Check valves in a PTFE pump body are fitted from above through a threaded hole, which this part closes against hot acid. The datum is the floor of the recess round the hole.
- The recess is 50 mm wide and 9 mm deep. Nothing may stand above the body's top face.
- The hole is threaded M36 x 2 to a depth of 21 mm.
- A ring-shaped tongue stands on the floor: 43.5 mm outside diameter, 2.5 mm wide, 3 mm high.
- A valve cage ends 18.3 mm below the datum. It must not rise by more than 0.5 mm.
- Pressure is 5 bar in use and 7.5 bar in test, at 5 to 100 °C.
- The seal must not depend on lasting screw tension, as the body creeps. No metal, no rubber.
- It comes out for service. Make 600 a year.

The tongue is the seal, so the plug gets a groove 2.4 mm wide for its 2.5 mm. The flanks stay squeezed even when the thread relaxes. The groove is 3.3 mm deep, and the plug can seat on the floor before the tongue bottoms.

PTFE stands the acids and grows with the body. The plug is turned, then drilled. Its 18 mm stud stops 0.3 mm above the cage and traps it without loading it. At 7.5 bar the pressure, taken out to the tongue's outer edge, lifts with 1,486 mm² × 0.75 MPa = 1.1 kN. About 12 mm of full thread, with half its cylinder in shear, carries that at 1.6 MPa.

The 49.7 mm head is 9 mm thick and ends flush. As nothing may stand proud, four blind holes of 3.5 mm on a 35 mm circle take a pin spanner. They are 4 mm deep, which leaves 1.7 mm of height between them and the groove.

The part in CadQuery (millimetres):

```python
"""Plug."""

from math import copysign
import cadquery as cq

M36 = 36, 2  # d, pitch
PLAY, EDGE = 0.3, 0.5
TONGUE_W = 2.5
TONGUE_H = 3
GROOVE_W = 2.4
TONGUE_D = 43.5  # outside diameter
NECK_W = 4.5
PLUG_D = 50
PLUG_EDGE = 0.7
PINS, PIN_D, PIN_CIRCLE = 4, 3.5, 35
PLUG_T, PLUG_STUD, PIN_DEPTH = 9, 18, 4


def relief(thread):
    """Width and depth of the groove in which an outside thread ends."""
    _, pitch = thread
    return min(round(2 * pitch), NECK_W), round(0.8 * pitch, 1)


def stud(thread, tip, shoulder=0):
    """Outline (radius, z) of an outside thread, from its chamfered tip to its relief."""
    (width, depth), r, way = relief(thread), thread[0] / 2, 1 if shoulder > tip else -1
    neck = shoulder - way * width
    return [(r - depth, tip), (r, tip + way * depth), (r, neck), (r - depth, neck), (r - depth, shoulder)]


def drum(d, z0, z1, edge=EDGE):
    """Outline of a cylinder whose edge at z1 is broken."""
    return [(d / 2, z0), (d / 2, z1 - copysign(edge, z1 - z0)), (d / 2 - edge, z1)]


def groove(d):
    """Outline of the groove that goes over the body's tongue of outside diameter d."""
    r0 = d / 2 - (TONGUE_W + GROOVE_W) / 2
    return [(r0 + GROOVE_W, 0), (r0 + GROOVE_W, TONGUE_H + PLAY), (r0, TONGUE_H + PLAY), (r0, 0)]


def hoop(outline):
    return cq.Workplane("XZ").polyline(outline).close().revolve(360, (0, 0, 0), (0, 1, 0))


PLUG = stud(M36, -PLUG_STUD) + drum(PLUG_D - PLAY, 0, PLUG_T, PLUG_EDGE)

result = (
    hoop([(0, -PLUG_STUD), *PLUG, (0, PLUG_T)])
    .cut(hoop(groove(TONGUE_D)))
    .faces(">Z")
    .workplane(origin=(0, 0, PLUG_T))
    .polarArray(PIN_CIRCLE / 2, 0, 360, PINS)
    .hole(PIN_D, PIN_DEPTH)
)
```
